Needed: the underside of a toy gripper, 50,000 a year. It shuts in two jaws, a trigger and a spring, and backs the rock that the jaws hold. Datum: gripper's swivel axis, mid-height of the jaws; front toward −y; mm.

1. The roof above has its underside at z 7.45. Its half outline runs through (9.5, −11.5), (12.5, −25.5), (22, −30) and (22, −42.7); the cover should match it.
2. Pivot posts come down at x ±15, y −35 and end at z −6.15. Tapping screws, 2.2 × 9.5 with 4.2 heads, go up into them.
3. The jaws turn on these posts, between z −7.25 and 7.25, with 5.6 bores.
4. The spring stands at y −22.25: 6.4 across, 10 high when fitted, from z −7.45, pressing with up to 10.5 N.
5. The rock is 32 across, centred at y −59, z 0, and weighs up to 10 g.

One ABS moulding does four jobs: floor, spring seat, rear wall and palm. It is injection moulded and parted at the top of its floor, so all its walls stand up in the direction of draw.

The floor is 2.4 mm thick with its top at z −7.45, which leaves the jaws 0.2 mm. Two pads rise 1.3 mm inside the jaws' bores to meet the posts, so the screws clamp cover to post and never pinch a jaw.

A cup 3 mm high, with a flared mouth, guides the spring in while the gripper lies on its back. A wall about 1.5 mm thick closes the space behind and beside it up to the roof.

At the front a 1.6 mm wall makes the palm, close behind the rock. A lip 14 mm wide reaches about 2 mm further forward underneath, so the rock rests on something besides the jaws' friction.

CAD program (build123d, mm):

```python
"""Gripper cover."""

import math
from build123d import *

ADD = Mode.ADD
CUT = Mode.SUBTRACT
SIDES = (1, -1)  # left, right
DRAFT = 1
PLAY = 0.2  # a side, in running fits
CLEAR_D = 2.4
WELL_BORE = 4.8
SEAT = 1.5


def spot(x=0, y=0, z=0, way=1):
    """A level plane at a point, facing up (1) or down (-1)."""
    return Plane((x, y, z), x_dir=(1, 0, 0), z_dir=(0, 0, way))


def mirrored(*corners):
    """The corners of a right half, followed by those of the left."""
    return [*corners, *((-c[0], *c[1:]) for c in reversed(corners) if c[0])]


def figure(*corners, on=Plane.XY, inset=0):
    """A closed sketch through corners (x, y), or (x, y, radius) where they are rounded."""
    clockwise = sum(a[0] * b[1] - a[1] * b[0] for a, b in zip(corners, corners[1:] + corners[:1])) < 0
    with BuildSketch(on) as sketch:
        Polygon(*[c[:2] for c in corners[::-1 if clockwise else 1]], align=None)
        for corner in corners:
            if len(corner) > 2:
                fillet(sketch.vertices().sort_by_distance((*corner[:2], 0))[0], corner[2])
        if inset:
            offset(amount=-inset, kind=Kind.INTERSECTION)
    return sketch.sketch


def oblong(length, width, radius=0, on=Plane.XY):
    """A rectangle with rounded corners; a slot if they meet."""
    with BuildSketch(on) as sketch:
        if 2 * radius >= min(length, width):
            SlotOverall(max(length, width), min(length, width), rotation=90 * (width > length))
        elif radius:
            RectangleRounded(length, width, radius)
        else:
            Rectangle(length, width)
    return sketch.sketch


def drafted(sketch, length, mode=ADD, draft=DRAFT):
    """Extrudes a sketch so that it narrows as it leaves its plane, forward or backward."""
    return extrude(sketch, amount=length, taper=draft, mode=mode)


def turned(*corners, on=Plane.XY, mode=ADD):
    """Revolves corners (radius, height) about a plane's normal."""
    section = Plane(on.origin, x_dir=on.x_dir, z_dir=-on.y_dir)
    return revolve(figure(*corners, on=section), Axis(on.origin, on.z_dir), mode=mode)


def post(on, d, length, mode=ADD, draft=DRAFT):
    """A round post or hole, d across at its plane, that narrows along its length; it widens with a negative draft."""
    return turned((0, 0), (d / 2, 0), (d / 2 - abs(length) * math.tan(math.radians(draft)), length), (0, length), on=on, mode=mode)


def counterbore(joint, length):
    post(joint, CLEAR_D, -SEAT, CUT, 0)
    post(joint.offset(-SEAT), WELL_BORE, -length, CUT, -0.6 * DRAFT)


JAW_H = 14.5
JAW_T = 6
PIVOT_X = 15
PIVOT_Y = -35
PIVOT_D = 5.2
JAW_ELBOW, JAW_TIP = (15, -15.5), (-1, -37)  # from the pivot
ROCK_R = 16
JAW_WAY = (Vector(JAW_TIP) - Vector(JAW_ELBOW)).normalized()
ROCK_Y = PIVOT_Y + JAW_ELBOW[1] + (ROCK_R + JAW_T / 2 + (PIVOT_X + JAW_ELBOW[0]) * JAW_WAY.Y) / -JAW_WAY.X
PALM_Y, HEEL_Y = ROCK_Y + ROCK_R, -11.5
PALM = mirrored((9.5, HEEL_Y, 2), (12.5, -25.5, 4), (22, -30, 5), (22, PALM_Y + 0.3, 7))
ROOF_Z, PLATE_T = JAW_H / 2 + PLAY, 2.4
TAB_Y = (-36.5, -30)
TRIGGER_Y = sum(TAB_Y) / 2
SPRING_D = 6.4
SPRING_Y = TRIGGER_Y + 11
GRIP_JOINTS = [spot(side * PIVOT_X, PIVOT_Y, -ROOF_Z + 1.3) for side in SIDES]

floor, front, cup = spot(z=-ROOF_Z), SPRING_Y - 5, SPRING_D / 2 + PLAY
with BuildPart() as cover:
    drafted(figure(*PALM, on=floor), -PLATE_T)
    lip = ROCK_Y + math.sqrt(ROCK_R ** 2 - ROOF_Z ** 2)  # under the rock
    drafted(oblong(14, 6, 2, spot(0, lip + 3, -ROOF_Z)), -PLATE_T)
    drafted(figure(*mirrored((9.3, HEEL_Y - 0.1, 2), (12.5, front)), on=floor), 2 * ROOF_Z, draft=0.6)  # wall round the spring
    drafted(figure(*mirrored((7.8, HEEL_Y - 1.7), (11.1, front - 1)), on=spot(z=ROOF_Z)), -2 * ROOF_Z, CUT, 0.6)
    drafted(oblong(2 * PIVOT_X - 3, 1.6, on=spot(0, PALM_Y + 1.2, -ROOF_Z)), 2 * ROOF_Z, draft=0.6)  # the palm behind the rock
    turned((cup, 0), (cup + 1.4, 0), (cup + 1.35, 3), (cup + 0.7, 3), (cup + 0.05, 1.8), on=spot(0, SPRING_Y, -ROOF_Z))  # the spring's seat
    for joint in GRIP_JOINTS:
        post(joint, PIVOT_D - 0.1, -2, draft=-DRAFT)
        counterbore(joint.offset(-0.5), 4)
        post(joint, CLEAR_D, -1, CUT, 0)

result = cover.part
```
